Between an elbow joint's output bearing and its stationary gear ring there is a 30 mm gap that must be bridged, sealed and held true. That is this part's job, on 400 arms a year.

Both neighbours are steel, 110 mm across, and each enters by 4 mm with a pilot of 86.99 mm. An O-ring lies at the foot of each pilot, in a groove 90.9 mm across, and needs a flat face against it. The two pilots must share one centre line, or the gear runs rough. A flexible steel cup, 81 mm across, turns between them in grease.

Sixteen M5 screws pass through the whole stack on a 100 mm circle, the first at 11.25°. A 4 mm dowel, fixed in your part at (0, −50), sticks out 5 mm at each end to clock the neighbours. Peak torque through the stack is 430 N m. The housing around it is 138 mm across inside. Weight counts, since the shoulder lifts it.

Two pilots on one centre line call for one straight bore, cut in a single pass. So the part is a plain ring, turned from 6061-T6 tube, drilled and anodised. The bore and the dowel's hole are masked in the bath: a coat 0.01 mm thick grows inward by half of that all round, and would take up all the play on the pilots.

The bore is 87 mm right through: 0.01 mm of play on each pilot, and 3 mm of room round the turning cup. The outside is 110 mm, flush with the neighbours. That leaves 2.25 mm of metal outside each 5.5 mm screw hole and 3.75 mm inside. The flat ends close the O-ring grooves.

Strength is no issue: 430 N m gives under 3 MPa of shear in the full ring. Steel would add about 0.5 kg for nothing. The price is expansion. Warmed by 20 K, the aluminium bore opens about 0.02 mm more than the steel pilots, and the clamped faces must then hold the centring.

The dowel's hole is reamed 0.03 mm under size, so the dowel stays put while the stack is assembled. If it gripped along all 30 mm, the dowel couldn't be pressed home: some 200 MPa on 377 mm², at a friction of 0.15, takes about 11 kN, or 900 MPa in a 4 mm dowel. So the hole is opened to 4.1 mm for 24 mm from the gear ring's side, where the dowel drops in. That leaves 6 mm of grip at the bearing's end and a push of about 2.3 kN.

CAD program (build123d, mm):

```python
"""Gear case 32. It stands from z = 20.5 to 50.5, with the output bearing below it and the stationary gear ring above."""

import math
from dataclasses import dataclass
from types import SimpleNamespace as Sizes
from build123d import *

FIT = 0.04
GRIP = 0.03
GRIPPED, RELIEF = 6, 0.1  # a pressed dowel is gripped along this much of its hole; the rest is this much over size
PITCH = {2.5: 0.45, 3: 0.5, 4: 0.7, 5: 0.8, 6: 1, 8: 1.25, 10: 1.5, 12: 1, 20: 1.5, 25: 1.5, 25.4: 0.794}
CLEAR = {2.5: 2.9, 3: 3.4, 4: 4.5, 5: 5.5, 6: 6.6, 8: 9, 10: 11}
HEAD = {2.5: 4.5, 3: 5.5, 4: 7, 5: 8.5, 6: 10, 8: 13, 10: 16}


def polar(radius, angle):
    return radius * math.cos(math.radians(angle)), radius * math.sin(math.radians(angle))


def circle_of(pcd, count, start=0):
    return [polar(pcd / 2, start + 360 * k / count) for k in range(count)]


def bolts(count, m, length, pcd, start=None):
    """A bolt circle; it straddles the centre lines unless it has a start angle."""
    start = 180 / count if start is None else start
    return Sizes(m=m, length=length, pcd=pcd, start=start, spots=circle_of(pcd, count, start))


ARM_SET = Sizes(
    name="arm", shaft=30, shaft_bore=24, flats=27.8, bearing=42, bearing_name="ball bearing 6806-2RS 30 x 42 x 7", seal=37, tube=22, v_ring=(30, 6), runner=(42, 25),
    snap_ring=Sizes(groove=29, thick=1.5, wall=2.3), wave=Sizes(strip=0.5, newtons=85),
    steady=(25, 32), steady_name="6705-2Z", ring=55, collar=28, pole_pairs=64, pole=1.28, m=3, brake_pcd=66, post_pcd=70, pad=(19, 30, 39),
    board=100, board_hole=20, outer_plugs=45, plug_offset=8.5, power_plug=(15, 14, 5), motor_plug=(20, 14, 8), power_pin=2.2, motor_pin=2.8,
    amps=30, motor_amps=60, core=3.4, motor_core=3, lane=5)
BEARING_WIDTH = 7
SEAL_WIDTH = 4
CAM_HUB = 8
BRAKE_RIM = 1.5
WAVE_SPRING = Sizes(waves=4, free=3.2, fitted=2)
HEAT_SINK = Sizes(deck=(3.5, 11), skirt=8, gap=3, post=5, lead_slot=6, window=[(-8, -13), (12.5, -13), (17.5, -4), (17.5, 4), (12.5, 13), (-8, 13)], corner=3.5, overcut=0.2)
HUB_RISE = 1.5


def joint_size(**named):
    """One size of joint. Stations (z_...) run along its axis from the seam into the housing."""
    s = Sizes(**named)
    kit, s.leads = s.set, s.gear_bolts.start  # the motor's leads leave at this angle, the brake's opposite
    s.z_spline = s.roller + s.cup_length
    s.z_adapter = s.z_spline + s.teeth
    s.z_case = s.z_adapter + s.adapter
    s.z_bulkhead = s.z_case + s.case_flange
    s.z_seal = s.z_adapter + s.pilot_length[1] + 1.5
    s.z_spring = s.z_seal + SEAL_WIDTH
    s.z_front = s.z_spring + WAVE_SPRING.fitted
    s.z_stator = s.z_case + s.stator_gap
    s.z_stack = s.z_stator + s.winding
    s.z_rear = s.z_stack + s.stack + s.winding + 1
    s.z_located = s.z_rear + 2
    s.z_brake = s.z_located + BEARING_WIDTH
    s.z_end = s.z_brake + BRAKE_RIM
    s.z_back = s.z_brake + s.brake.length
    s.z_deck = s.z_back + HEAT_SINK.deck[1]
    s.z_board = s.z_deck + HEAT_SINK.gap
    s.z_cam = s.z_spline + 1 - CAM_HUB
    s.z_hub = -s.sink - HUB_RISE
    s.closing = s.gear_bolts.spots[:: len(s.gear_bolts.spots) // 4]  # four screws close the drive on the bench
    s.fixing = [p for p in s.gear_bolts.spots if p not in s.closing]  # the others also pass through the bulkhead
    s.clocking = [(0, -s.gear_bolts.pcd / 2)]  # two dowels in line clock the drive's five rings and the housing
    s.groove = (2.6 * s.cord, 0.8 * s.cord)  # an O-ring's groove: how much wider than its pilot, and how deep
    s.brake.bolts = bolts(3, kit.m, s.brake.screw, kit.brake_pcd, s.leads + 60)
    s.sink_bolts = bolts(2, kit.m, 12, kit.brake_pcd, s.leads + 90)
    s.posts = bolts(4, kit.m, 12, kit.post_pcd, s.leads + 45)
    return s


MEDIUM = joint_size(
    name="32", set=ARM_SET, skin=150, belly=155, centre=98, rim=38, slant=28, crown=48, cove=1, lug=0, blend=18, seam=9, bright=2.5, mouth=5, room=138, throat=126, way=108,
    sink=12, sensor=138, hub=78, spokes=(80, 2.6), rim_bolts=bolts(12, 6, 20, 125), hub_bolts=bolts(8, 6, 16, 63), dowel=6,
    gear=110, race=80, race_width=20.5, z_race=20.5, moment=310, eye=26, roller=22.5, cup=81, cup_length=28, teeth=14, boss=(53, 6), cup_bolts=bolts(8, 8, 16, 40),
    pilot=87, pilot_length=(4, 2.5), cord=1.5, gear_bolts=bolts(16, 5, 80, 100), closing_length=70, pins=(4, 40, 24), adapter=10, case_flange=6, bulkhead=8, can=84, can_play=FIT,
    stator=76, air_gap=48, rotor_bore=38, stack=26, winding=6.5, stator_gap=2.5, ratio=100, torque=2, peak=430, watts=400,
    brake=Sizes(d=74, length=14, torque=2.4, watts=8, grams=300, screw=20), heat_sink=(98, 80),
    grams=dict(spline=500, cup=150, cam=220, outer=570, inner=700, stator=520, rotor=120))


class Round(float):
    """A corner's radius in a profile; a plain number there is a chamfer."""


def segments(profile):
    """A closed profile of (diameter, z, corner) as (start, end, middle of the arc or None), in radius and z."""
    points, ends = [Vector(p[0] / 2, p[1]) for p in profile], []
    for k, (p, corner) in enumerate(zip(points, (p[2] if len(p) > 2 else 0 for p in profile))):
        back, on = (points[k - 1] - p).normalized(), (points[(k + 1) % len(points)] - p).normalized()
        if isinstance(corner, Round):
            half = math.acos(back.dot(on)) / 2
            leg = corner / math.tan(half)
            ends += [(p + back * leg, None), (p + on * leg, p + (back + on).normalized() * (corner / math.sin(half) - corner))]
        else:
            ends += [(p + back * corner, None), (p + on * corner, None)] if corner else [(p, None)]
    return [(ends[k - 1][0], end, middle) for k, (end, middle) in enumerate(ends)]


def half_section(profile, plane=Plane.XZ):
    with BuildSketch(plane) as section:
        with BuildLine():
            for start, end, middle in segments(profile):
                Line(start, end) if middle is None else ThreePointArc(start, middle, end)
        make_face()
    return section.sketch


def ring(outside, bore, z0, z1, edge=0):
    return [(bore, z0, edge), (outside, z0, edge), (outside, z1, edge), (bore, z1, edge)]


def above(z):
    """A face at z that looks up."""
    return Plane.XY.offset(z)


def flipped(spots):
    return [(x, -y) for x, y in spots]


@dataclass
class Holes:
    """Like holes in one face. kind: drill, tap or ream."""

    face: Plane
    spots: list
    d: float
    depth: float
    kind: str = "drill"
    through: bool = True
    counterbore: tuple = ()
    countersink: float = 0
    pointed: bool = False

    @property
    def core(self):
        return round((self.d - PITCH[self.d]) * 20) / 20

    @property
    def core_depth(self):
        return self.depth + 3 * PITCH[self.d]


def clearance(face, spots, m, depth, sunk=False):
    return Holes(face, spots, CLEAR[m], depth, counterbore=(HEAD[m] + 1, m + 0.5) if sunk else ())


def hole_profile(h):
    if h.counterbore:
        mouth = [(h.counterbore[0], 0), (h.counterbore[0], -h.counterbore[1]), (h.d, -h.counterbore[1])]
    else:
        mouth = [(h.countersink, 0), (h.d, (h.d - h.countersink) / 2)] if h.countersink else [(h.d, 0)]
    floor = [(h.core, -h.depth), (h.core, -h.core_depth), (0, -h.core_depth)] if h.kind == "tap" and not h.through else [(0, -h.depth - 0.3 * h.d * h.pointed)]
    return [(0, 0), *mouth, (h.d, -h.depth), *floor]


def drill(groups):
    """Cuts the holes from the part that is being built."""
    cutters = [(h, turned(hole_profile(h))) for h in groups]
    if cutters:
        add([h.face.location * Pos(*p) * cutter for h, cutter in cutters for p in h.spots], mode=Mode.SUBTRACT)


def turned(profile, holes=()):
    with BuildPart() as piece:
        revolve(half_section(profile), Axis.Z)
        drill(holes)
    return piece.part


def gear_case_profile(s):
    """The spacer round the flexspline; one bore centres the output bearing and the circular spline."""
    return ring(s.gear, s.pilot, s.z_race, s.z_spline, 0.3)


def gear_holes(s, face, depth, play=-GRIP):
    """The bolt circle and the dowel's hole of one ring. The dowel drops in from the face, and is gripped at the far end only."""
    return [clearance(face, s.gear_bolts.spots, s.gear_bolts.m, depth), Holes(face, s.clocking if face.z_dir.Z > 0 else flipped(s.clocking), s.pins[0] + play, depth, "ream", counterbore=(s.pins[0] + RELIEF, depth - GRIPPED))]


s = MEDIUM

result = turned(gear_case_profile(s), gear_holes(s, above(s.z_spline), s.z_spline - s.z_race))
```
